- Passes a fingertip's press through a housing wall to a small switch. Datum: the tip of the switch's plunger at rest, z outward.
- Plunger: 2 mm across, 1.6 N, 0.2 mm of travel. The switch's own dome returns it.
- Housing: a 3.8 mm hole in line with the plunger. The wall's inner face is about 1.6 mm out, its outer surface about 3.9 mm out, dished round the hole.
- A circuit board's edge lies 0.2 mm behind the datum.
- It must not fall out, nor hold the switch down.
- It goes in from inside, before the switch.
- 6,000 a year, two in each product.

The cap is a stepped pin, 4.15 mm tall, so its top stands about 0.3 mm above the housing and can be felt. At 3.5 mm across it has 0.15 mm a side in the hole.

A flange of 4.8 mm cannot pass the 3.8 mm hole and keeps the cap in without any clip. It is 1 mm thick and ends 0.3 mm short of the wall, so the cap never loads the switch at rest. A nib of 2.6 mm lifts the flange 0.3 mm off the plunger's level. That leaves 0.5 mm to the board for a stroke of 0.2 mm.

At 6,000 a year it is moulded, in ABS, which is stiff enough for 1.6 N. The mould parts on top of the flange, so nothing is undercut and the gate hides in the flange's edge. The top edge is rounded by 0.7 mm for the finger.

CAD program (OpenSCAD, mm):

```openscad
// Button cap. Stands on the switch's plunger at z = 0.

$fn = 96;

BUTTON_D = 3.5;
BUTTON_TOP = 21.3;
// the flange rests 0.3 clear of the shell
BUTTON_FLANGE_D = 4.8;
BUTTON_FLANGE_T = 1;
BUTTON_Y = 17.15;
BUTTON_NIB_D = 2.6;
BUTTON_NIB_H = 0.3;
BUTTON_FILLET = 0.7;

module cap() {
    height = BUTTON_TOP - BUTTON_Y;
    flange_top = BUTTON_NIB_H + BUTTON_FLANGE_T;

    rotate_extrude()
        polygon([
            [0, 0],
            [BUTTON_NIB_D / 2, 0],
            [BUTTON_NIB_D / 2, BUTTON_NIB_H],
            [BUTTON_FLANGE_D / 2, BUTTON_NIB_H],
            [BUTTON_FLANGE_D / 2, flange_top],
            [BUTTON_D / 2, flange_top],
            // rounded top edge
            for (i = [0 : 24])
                let (a = i * 90 / 24)
                [BUTTON_D / 2 - BUTTON_FILLET + BUTTON_FILLET * cos(a),
                 height - BUTTON_FILLET + BUTTON_FILLET * sin(a)],
            [0, height]
        ]);
}

cap();
```
